On the countershaft of a rotary indexing table, a spur gear has to sit at a fixed distance from the inner ball bearing. This part keeps that distance. All lengths count from the bearing's outer face.

- Shaft: 20.01 mm in diameter, plain from the bearing to the gear.
- Bearing 6204 at 0: its inner ring reaches 28.6 mm in diameter, and the rest of it begins at 29.2 mm.
- Gear face at 20 mm. The gear is pressed on after this part, 0.03 mm tight over 18 mm. That takes about 145 N/mm² × π × 20 × 18 × 0.12 = 20 kN, and this part may have to bear as much when the gear comes home.
- The shaft with all that sits on it has 0.4 mm of end play between its bearing seats, which must not be lost.
- It turns with the shaft at 209 rpm, immersed in gear oil.
- 400 a year, one per table.

A plain ring does this job: 20 mm long, 20.2 mm in the bore and 27 mm outside.

The length matters most. A ring 0.4 mm too long would use up all the shaft's end play, so both ends are faced in turning. The bore has 0.19 mm of play on the shaft, so the ring slides on by hand and only the gear needs the press.

At 27 mm the ring bears on the bearing's inner ring and stays 1.1 mm, measured on the radius, inside the rest of the bearing. The bearing's bore is rounded by up to 1.5 mm at its corner, so the two touch only from 23 mm to 26.4 mm, where the ring's 0.3 mm chamfer begins. That is 132 mm². The press can therefore load this end with 20,000 / 132 = 152 N/mm², well below the yield point of C45.

Ring, bearing race and gear turn together, so nothing rubs and the steel can stay soft. The oil keeps rust away, so it needs no coating. Turning from bar and tumbling finish it.

CAD program (build123d, mm):

```python
"""Gear spacer. The bearing's outer face, from which the lengths count, lies at z = 163, and the gear's face at z = 183."""

import math
from build123d import *

LOOSE = 0.2
BREAK = 0.3
UNDERCUT, UNDERCUT_SIZES = "undercut", (2.5, 0.3, 0.6, 15)  # DIN 509 E0.6x0.3: width, depth, radius, run-out angle
CARRIER_X = (145, 163)
BALL_BEARING = (20, 47, 14)
SHAFT_D = BALL_BEARING[0]
SPACER_D = 27
COUNTER_GEAR_X = (183, 201)


def half_section(*points):
    """A closed outline of (radius, z) or (radius, z, fillet), to be revolved about z."""
    with BuildSketch(Plane.XZ) as sketch:
        Polygon(*[point[:2] for point in points], align=None)
        for r, z, radius in [point for point in points if len(point) == 3]:
            fillet(sketch.vertices().sort_by_distance((r, z))[0], radius)
    return sketch.sketch


def turned(*corners):
    """The outline of a turned piece from its square corners, anticlockwise: (radius, z, how the corner is finished).
    A size chamfers an outside corner and rounds an inside one, a pair of sizes is a lead-in, and UNDERCUT relieves a ground seat."""
    points = []
    for before, (r, z, how), after in zip(corners[-1:] + corners[:-1], corners, corners[1:] + corners[:1]):
        back, on = (Vector(other[0] - r, other[1] - z).normalized() for other in (before, after))
        across, along = round(back.X + on.X), round(back.Y + on.Y)
        if how == UNDERCUT:
            width, depth, radius, angle = UNDERCUT_SIZES
            floor = r - across * depth
            new = [(r, z + along * width), (floor, z + along * (width - depth / math.tan(math.radians(angle)))), (floor, z, radius)]
        elif not how:
            new = [(r, z)]
        elif back.cross(on).Z > 0:
            new = [(r, z, how)]
        else:
            wide, long = how if isinstance(how, tuple) else (how, how)
            new = [(r, z + along * long), (r + across * wide, z)]
        points += [point for point in (new if abs(back.Y) > abs(back.X) else new[::-1]) if not points or math.dist(point[:2], points[-1][:2]) > 1e-6]
    return points


def turned_ring(bore, outside, start, end, inner=BREAK, outer=BREAK):
    return turned((bore / 2, start, inner), (outside / 2, start, outer), (outside / 2, end, outer), (bore / 2, end, inner))


def gear_spacer_outline():
    return turned_ring(SHAFT_D + LOOSE, SPACER_D, CARRIER_X[1], COUNTER_GEAR_X[0])


with BuildPart() as spacer:
    revolve(half_section(*gear_spacer_outline()), Axis.Z)

result = spacer.part
```
